A toy sports car of about 110 g needs wheels that a child can roll over tables and hard floors. All four are alike, so 800,000 are needed a year. Distances are along the axle from the middle of the tread, positive outward.

- The axle is a fixed steel pin with a 2 mm shank, 17 mm above the ground.
- A 5 mm boss ends at −3.8, and the pin's 4 mm head has its underside at +5.1. The wheel runs between them and must never bind.
- The arches in the body have a radius of 18.7 mm.
- Flat parts of the body come as near as −7.2 behind the wheel.
- The pin's head, 0.9 mm high, should not stand out beyond the tyre.
- Each wheel may be pressed down with 50 N.
- It should look like a spoked sports wheel with a treaded tyre.

Axle height fixes the radius at 17 mm, which leaves 1.7 mm in the arch. I make tyre, rim and hub in one black ABS moulding, 12 mm wide, since nothing in the brief asks for a soft tread.

The hub runs from −3.6 to +4.6, giving 0.2 mm of play at each end with the shorter pin that I ask for below. Its bore is loose on the 2 mm shank: it is 2.2 mm wide at +1.8 and widens from there to both ends for draft. Under load it therefore lies on the pin only from +1.8 to the inner end, over 5.4 mm. There 50 N presses with 50 / (2 × 5.4) = 4.6 MPa on average and about 9 MPa at the narrowest place, still little for ABS. A low ring round the outer end leaves a shallow recess under the pin's head. With its underside at +5.1 the head ends at +6.0, but the tyre's side is at +5.9, so the head would stand out by 0.1 mm, and by 0.3 mm when the wheel is pushed in. The hub therefore stops at +4.6, and I ask the pin's designer for a shank 0.3 mm shorter. This brings the underside of the head to +4.8 and its top to +5.7, which is level with the tyre when the wheel is pushed in (5.9 − 0.2 = 5.7) and behind it otherwise. Only with that pin is the need met.

A solid wheel would sink and take long to cool. This one is hollow from behind: a dish about 1.2 mm thick joins the hub to a tread about as thick. The five spokes are ribs on the dish, and they stiffen it. Solid spokes would be nearly 4 mm thick near the rim and as wide, three times the dish, and would sink and take long to cool. So each is hollowed from behind, from a radius of 8 mm outward, to walls of 1.0 to 1.2 mm. The hollow runs out through the rim's wall into the space behind the tyre's side, so its core draws out along the axle with the rest; the spoke's own walls bridge the gap. Nearer the hub the spokes are too narrow for a core and stay solid, up to 2.7 mm thick with the dish, so a slight sink may still show there.

Twenty slanted notches in each shoulder make the tread. They are open toward their own side, so the mould parts at mid-tread and opens along the axle.

The part in build123d (millimetres):

```python
"""Wheel."""

import math
from functools import cache
from build123d import *

DRAFT = math.tan(math.radians(1))
WHEEL_R = 17
WHEEL_W = 12
WHEEL_BORE = 2.2
HUB_IN = -3.6
HUB_OUT = 4.6                                   # 0.2 short of the pin's head, whose shank is to be 0.3 shorter
SPOKES, TREAD_NOTCHES, NOTCH_W, NOTCH_SLANT = 5, 20, 1.1, 18
WHEEL_SECTION = [(WHEEL_BORE / 2, 1.8), (WHEEL_BORE / 2 + 0.07, HUB_IN), (2.3, HUB_IN), (2.4, 1.8, 0.5), (7.7, 1.8), (8.2, 1.3), (12.1, 1.3, 1), (13.5, 4.3, 0.4), (15.45, 4.3, 0.8), (15.6, -WHEEL_W / 2), (16.85, -WHEEL_W / 2, 0.8), (WHEEL_R, 0),
                 (16.85, 5.7, 2), (13.8, 5.9), (13.7, 5.55), (13.3, 5.55), (13.2, WHEEL_W / 2), (12.5, WHEEL_W / 2), (11.2, 2.5, 1), (8.8, 2.5), (8.4, 3), (2.7, 3),
                 (2.6, HUB_OUT + 0.3), (2.3, HUB_OUT + 0.3), (2.25, HUB_OUT), (WHEEL_BORE / 2 + 0.05, HUB_OUT)]
HUB_NUT, HUB_NUT_TOP = 3.5, 4.5                 # a five-sided nut with a bead on each corner
SPOKE_ROWS = [(5.8, 0.8, 0.3, 3.2), (7, 1.2, 0.5, 3.9), (12.7, 2.8, 2, 5.6)]   # radius, half width at foot and crest, crest
SPOKE_CORE = [(7.9, 1, 0.5, 1.2), (8.4, 1.1, 0.2, 3.05), (12.2, 1.9, 0.95, 4.2), (14, 1.9, 0.95, 4.2)]   # the same for the hollow behind a spoke; it ends in the space behind the tyre's side
NOTCH_SECTION = [(16.5, 2.4), (16.4, 4.3), (15.6, 5.3), (14.6, 5.45), (14.6, 7), (18, 7), (18, 2.4)]


def toward(point, length, angle):
    return point[0] + length * math.cos(math.radians(angle)), point[1] + length * math.sin(math.radians(angle))


def spot(axis, s, a, b):
    return Vector({"x": (s, a, b), "y": (a, s, b), "z": (a, b, s)}[axis])


def square(a0, b0, a1, b1, r=0):
    return [(a0, b0, r), (a1, b0, r), (a1, b1, r), (a0, b1, r)]


def corners(points):
    """For each corner: its place, the ways in and out, the step that sets it 1 mm inward, and the tangent of half its turn."""
    p = [Vector(q[0], q[1]) for q in points]
    hand = math.copysign(1, sum(a.cross(b).Z for a, b in zip(p, p[1:] + p[:1])))
    for before, here, after in zip(p[-1:] + p, p, p[1:] + p[:1]):
        u, v = (here - before).normalized(), (after - here).normalized()
        yield here, u, v, Vector(0, 0, hand).cross(u + v) / (1 + u.dot(v)), hand * u.cross(v).Z / (1 + u.dot(v))


def outline(axis, s, points, inset=0):
    """A closed outline through corners (a, b) or (a, b, radius), set in by inset."""
    ends, edges = [], []
    for point, (here, u, v, inward, turn) in zip(points, corners(points)):
        if abs(turn) < 1e-9:
            continue
        r = max(point[2] - math.copysign(1, turn) * inset, 0.1) if len(point) > 2 and point[2] else 0
        here = here + inward * inset
        ends.append([spot(axis, s, q.X, q.Y) for q in (here - u * r * abs(turn), here + v * r * abs(turn), u)])
    for (start, end, way), (following, _, _) in zip(ends, ends[1:] + ends[:1]):
        if (end - start).length > 1e-6:
            edges.append(Edge.make_tangent_arc(start, way - spot(axis, s, 0, 0), end))
        edges.append(Edge.make_line(end, following))
    return Wire(edges)


def prism(axis, points, *levels, form=outline):
    """An outline carried along the axis through levels: s, or (s, inset) for draft and chamfers."""
    if len(levels) == 2 and not any(isinstance(level, tuple) for level in levels):
        return Solid.extrude(Face(form(axis, levels[0], points)), spot(axis, levels[1] - levels[0], 0, 0))
    levels = [level if isinstance(level, tuple) else (level, 0) for level in levels]
    return Solid.make_loft([form(axis, s, points, inset) for s, inset in levels], ruled=True)


def drafted(start, end, edge=0, inset=0):
    """Levels from start, where a prism is widest, to end, with a chamfer of edge there."""
    lean, way = inset + DRAFT * (abs(end - start) - edge), math.copysign(1, end - start)
    return [(start, inset), (end - way * edge, lean), *([(end, lean + edge)] if edge else [])]


def turned(axis, centre, *profile):
    """A round body about centre, through (diameter, s)."""
    points = [spot(axis, s, centre[0] + d / 2, centre[1]) for d, s in [(0, profile[0][1]), *profile, (0, profile[-1][1])]]
    return Solid.revolve(Face(Wire.make_polygon(points)), 360, Axis(points[0], spot(axis, 1, 0, 0)))


def rod(axis, centre, d, start, end):
    return turned(axis, centre, (d, start), (d, end))


def cone(axis, centre, d, start, end):
    """A boss or core pin that is d across at start and drafted toward end."""
    return turned(axis, centre, (d, start), (d - 2 * DRAFT * abs(end - start), end))


def block(x0, y0, z0, x1, y1, z1):
    return prism("z", square(x0, y0, x1, y1), z0, z1)


@cache
def make_wheel():
    with BuildPart() as wheel:
        add(Solid.revolve(Face(outline("y", 0, WHEEL_SECTION)), 360, Axis.Z))
        spoke, core = (Solid.make_loft([outline("x", r, [(-foot, low), (foot, low), (crest, top), (-crest, top)]) for r, foot, crest, top in rows], ruled=True)
                       for rows, low in ((SPOKE_ROWS, 2), (SPOKE_CORE, 0)))
        add(prism("z", [toward((0, 0), HUB_NUT, 360 * k / SPOKES) for k in range(SPOKES)], *drafted(2.5, HUB_NUT_TOP)) - rod("z", (0, 0), 4, 0, 9))
        with PolarLocations(0, SPOKES):
            add(spoke & turned("z", (0, 0), (23.4, 1.8), (26.2, 5), (26.2, 7)))
            add(cone("z", (HUB_NUT - 0.3, 0), 1, 2.2, HUB_NUT_TOP + 0.2))
            add(core, mode=Mode.SUBTRACT)
        notch = prism("y", NOTCH_SECTION, -1, 1) & prism("z", square(10, -NOTCH_W / 2, 20, NOTCH_W / 2), (2, 0), (8, -6 * DRAFT))
        notch = notch.rotate(Axis((WHEEL_R - 0.5, 0, 0), (0, 0, 1)), NOTCH_SLANT)
        with PolarLocations(0, TREAD_NOTCHES):
            add([notch, notch.mirror(Plane.XY) & block(16.3, -3, -7, 19, 3, 0)], mode=Mode.SUBTRACT)
    return wheel.part


result = make_wheel()
```
